Under a tool changer, a wiring cavity of 42 × 48 mm with 10.5 mm corners needs a lid that can be taken off for service. It rests on a seat 3.5 mm above the face that is bolted flat to the tool, and nothing may touch that face. A foam ring, 3 mm wide, lies round the cavity's edge in a recess 1 mm deeper than the seat and must be pressed evenly. Two M3 threads stand 28.5 mm each side of the centre, across the cavity's 42 mm width. Make 100 a year for dry, dusty rooms.

Flat 5052-H32 sheet, 3 mm thick, laser cut and anodised, is stiff enough to press a foam ring between two screws. It leaves 0.5 mm to the tool's face.

The lid covers the cavity and the foam, 48 × 54 mm. Two ears, 14 mm wide, take it to 71 mm across and carry the screws outside the seal, so no screw hole needs sealing. The ears sit on metal, which fixes the foam's squeeze however hard the screws are turned.

Ordinary screw heads would foul the tool. The 3.4 mm holes are countersunk at 90° to 6.72 mm, 1.7 mm deep, so the heads end flush and 1.3 mm of straight hole remains. Radii of 2 mm join ears and lid.

The model, in OpenSCAD:

```openscad
/* Wire cover, drawn upside down: z = 0 lies on the seat, and the countersunk side at z = 3 faces the tool. */

$fn = 96;

CAVITY_WIDTH = 42;
CAVITY_LENGTH = 48;
CAVITY_R = 10.5;
COVER_LAP = 3;
COVER_THICK = 3;
COVER_SCREW_SIDE = 28.5;
COVER_EAR = 14;
COVER_EAR_FILLET = 2;
M3_CLEAR = 3.4;
M3_COUNTERSINK = 6.72;

eps = 0.01;

module cavity_sketch(grow = 0) {
    offset(r = CAVITY_R + grow)
        square([CAVITY_WIDTH - 2 * CAVITY_R, CAVITY_LENGTH - 2 * CAVITY_R], center = true);
}

// The cavity's cover with its two screw ears.
module cover_sketch() {
    offset(r = -COVER_EAR_FILLET) offset(delta = COVER_EAR_FILLET) {
        cavity_sketch(COVER_LAP);
        hull()
            for (x = [-COVER_SCREW_SIDE, COVER_SCREW_SIDE])
                translate([x, 0]) circle(d = COVER_EAR);
    }
}

// Screw hole with a 90 degree countersink, its top at z = 0.
module screw_hole() {
    sink = (M3_COUNTERSINK - M3_CLEAR) / 2;
    translate([0, 0, -COVER_THICK - eps])
        cylinder(d = M3_CLEAR, h = COVER_THICK + 2 * eps);
    translate([0, 0, -sink])
        cylinder(r1 = M3_CLEAR / 2, r2 = M3_COUNTERSINK / 2 + eps, h = sink + eps);
}

difference() {
    linear_extrude(COVER_THICK) cover_sketch();
    for (x = [-COVER_SCREW_SIDE, COVER_SCREW_SIDE])
        translate([x, 0, COVER_THICK]) screw_hole();
}
```
